A gimbal motor drives a 60-tooth belt wheel through this pulley, at five to one. Heights are from the rotor's face.

- Rotor: four M3 threads, 4 mm deep, on a 19 mm circle; 8 mm centre bore.
- Belt: round-tooth, 3 mm pitch, 6 mm wide, its middle at 7.8 mm. Two idlers on its back, flanged on both sides, lead it on to the pulley.
- A magnet shaft comes up through the bore and 1.6 mm into the pulley. It is 7.8 mm across with a flat 2.9 mm from the axis. An M2 screw from below holds it, and ends at 7 mm.
- Torque 0.4 N m at peak; belt pull 80 N.
- The rotor may reach 60 °C.
- Pulley and shaft must come out together, from the belt side, with a hex key.
- 100 a year.

Five to one on 60 teeth gives 12 teeth, only 10.7 mm over the tips. The core inside the grooves is 8.3 mm, and peak torque shears it with 16 x 400 / (π x 8.3³) = 3.6 MPa. The belt's 80 N, 3.1 mm above the flange, bends it with 32 x 80 x 3.1 / (π x 8.3³) = 4.4 MPa. Together they make a tension of 2.2 + √(2.2² + 3.6²) = 6.4 MPa. Solid PETG carries that and stands the warm rotor. I print it flange down, so that each layer draws the grooves' full outline.

The flange is 28.5 mm across and 4.7 mm thick. Its counterbores, 6 x 2.2 mm, sink low-head M3 x 6 screws just under the belt's edge and leave 2.5 mm beneath the heads. The screws then reach 3.5 mm into the rotor. There is no rim above the teeth, because it would cover those screws; the idlers' flanges keep the belt from running off there.

Underneath, a D-shaped socket 8 mm across and 1.6 mm deep takes the magnet shaft, which centres the pulley in the rotor and cannot turn in it. The socket's ceiling is stepped, so it bridges without support round the M2 pilot.

The part in build123d (millimetres):

```python
"""Drive pulley."""

import math
from build123d import *

M2_PILOT = 1.6
LAYER = 0.2  # of the prints
PULLEY_CIRCLE = 19
MOTOR_BORE = 8
BELT_PITCH = 3
BELT_LAND = 0.38
PULLEY_TEETH, PULLEY_H = 12, 6.2
GROOVE_R, GROOVE_DEPTH = 1.05, 1.2
FLANGE_D, FLANGE_H = 28.5, 4.7
COUNTERBORE_D, COUNTERBORE_H, FLANGE_HOLE = 6, 2.2, 3.2
CENTRE_HOLE = 2
CENTRE_HOLE_H = 3  # the pilot for the M2 screw lies below
KEY_H, KEY_FLAT = 1.6, 3  # D-shaped socket for the magnet shaft
UP = (Align.CENTER, Align.CENTER, Align.MIN)
DOWN = (Align.CENTER, Align.CENTER, Align.MAX)


def bridge_steps(bore, hole, slot=0):
    """Relief in the ceiling of a counterbore that opens to the bed (along +z here): a channel one layer deep and
    a square two deep, so that the printer lays straight bridges round the hole and needs no support."""
    with BuildPart() as steps:
        with BuildSketch(Plane.YX):
            SlotOverall(bore + slot, bore, rotation=90) if slot else Circle(bore / 2)
            Rectangle(hole + 0.1, 2 * (bore + slot), mode=Mode.INTERSECT)
        extrude(amount=LAYER)
        Box(hole + 0.1 + slot, hole + 0.1, 2 * LAYER, align=DOWN)
    return steps.part


def toothed_outline(teeth, z):
    """A pulley for the 3M belt, with a groove on each axis."""
    tip = teeth * BELT_PITCH / (2 * math.pi) - BELT_LAND
    with BuildSketch(Plane.XY.offset(z)) as outline:
        Circle(tip)
        with PolarLocations(tip - GROOVE_DEPTH + GROOVE_R, teeth):
            Circle(GROOVE_R, mode=Mode.SUBTRACT)
    return outline.sketch


top = FLANGE_H + PULLEY_H
with BuildPart() as pulley:
    Cylinder(FLANGE_D / 2, FLANGE_H, align=UP)
    extrude(toothed_outline(PULLEY_TEETH, FLANGE_H), PULLEY_H)
    with Locations((0, 0, FLANGE_H)), PolarLocations(PULLEY_CIRCLE / 2, 4):
        CounterBoreHole(FLANGE_HOLE / 2, COUNTERBORE_D / 2, COUNTERBORE_H)
    with Locations((0, 0, top)):
        CounterBoreHole(M2_PILOT / 2, CENTRE_HOLE / 2, CENTRE_HOLE_H)
    with BuildSketch():  # socket for the magnet shaft, which centres the pulley in the motor's bore
        Circle(MOTOR_BORE / 2)
        split(bisect_by=Plane.YZ.offset(KEY_FLAT), keep=Keep.BOTTOM)
    extrude(amount=KEY_H, mode=Mode.SUBTRACT)
    chamfer(pulley.faces().sort_by(Axis.Z)[0].inner_wires().sort_by(SortBy.LENGTH)[-1].edges(), 0.3)
    with Locations(Location((0, 0, KEY_H), (0, 180, 90))):
        add(bridge_steps(MOTOR_BORE, M2_PILOT), mode=Mode.SUBTRACT)

result = pulley.part
```
